Two identical soft stops go into each small air cylinder, one per end of the stroke, so we need 40,000 a year.

Each sits on a flat aluminium seat 14 mm across, which is the datum. A round hub rises from the seat: a 9.6 mm neck up to 0.6, then a 10.2 mm bead up to 0.9. The stop must hold on this hub without glue. The opposing flat face has to come to rest 1.5 above the seat, and metal must not touch metal. At one end the stop works in a pocket 15 mm across.

Each blow brings 0.038 J while air pushes with up to 201 N. Keep the peak under 1.1 kN from -10 to 70 °C, in grease.

From rest, air at 1 bar arrives outside the stop and must move a 16 mm piston against up to 8 N of friction.

The part has to yield by tenths of a millimetre and spring back, many times over, which points to a polyurethane elastomer of 95 Shore A. At 40,000 a year it is injection moulded.

It is a ring of 14 x 10.4 mm, 1.5 thick, and so 0.6 proud of the hub. The landing face is 64 mm², which puts 201 / 64 = 3.1 MPa on it at rest. I expect about 0.3 mm of give and a peak near 0.7 kN; both need a test, cold and warm.

At the seat, a lip 0.6 high closes to 9.6 mm. It stretches 6% over the bead, helped by a 0.3 mm chamfer, and snaps in behind it.

A plain ring would keep air off the middle of the piston: the 47 mm² outside it gives only 5 N at 1 bar. Three vents, 1 wide and 0.4 deep, cross the face and let the air in.

CAD program (build123d, mm):

```python
"""Bumper. z = 0 is the back, which lies on the seat."""

from build123d import *

CHAMFER = 0.3
BUMPER_D, BUMPER_BORE_D, BUMPER_T = 14, 10.4, 1.5
BUMPER_LIP_T = 0.6
VENTS, VENT_W, VENT_DEPTH = 3, 1, 0.4  # across its face, so that air reaches the whole piston at either stop
HUB_D = 9.6


def ring_sketch(corners):
    """Half a section through the bore's axis, from (radius, z) corners."""
    with BuildSketch(Plane.XZ) as section:
        Polygon(*corners, align=None)
    return section.sketch


def circles(part, d, z):
    """The round edges about the axis that have this diameter, at this z."""
    return part.edges().filter_by(GeomType.CIRCLE).filter_by(lambda e: abs(2 * e.radius - d) < 1e-4 and abs(e.arc_center.Z - z) < 1e-4)


lip, bore, outer = HUB_D / 2, BUMPER_BORE_D / 2, BUMPER_D / 2
with BuildPart() as bumper:
    revolve(ring_sketch([(lip, 0), (outer, 0), (outer, BUMPER_T), (bore, BUMPER_T), (bore, BUMPER_LIP_T), (lip, BUMPER_LIP_T)]), Axis.Z)
    chamfer(circles(bumper, HUB_D, 0), CHAMFER)
    with BuildSketch(Plane.XY.offset(BUMPER_T)), PolarLocations(outer, VENTS):
        Rectangle(outer, VENT_W)
    extrude(amount=-VENT_DEPTH, mode=Mode.SUBTRACT)

result = bumper.part
```
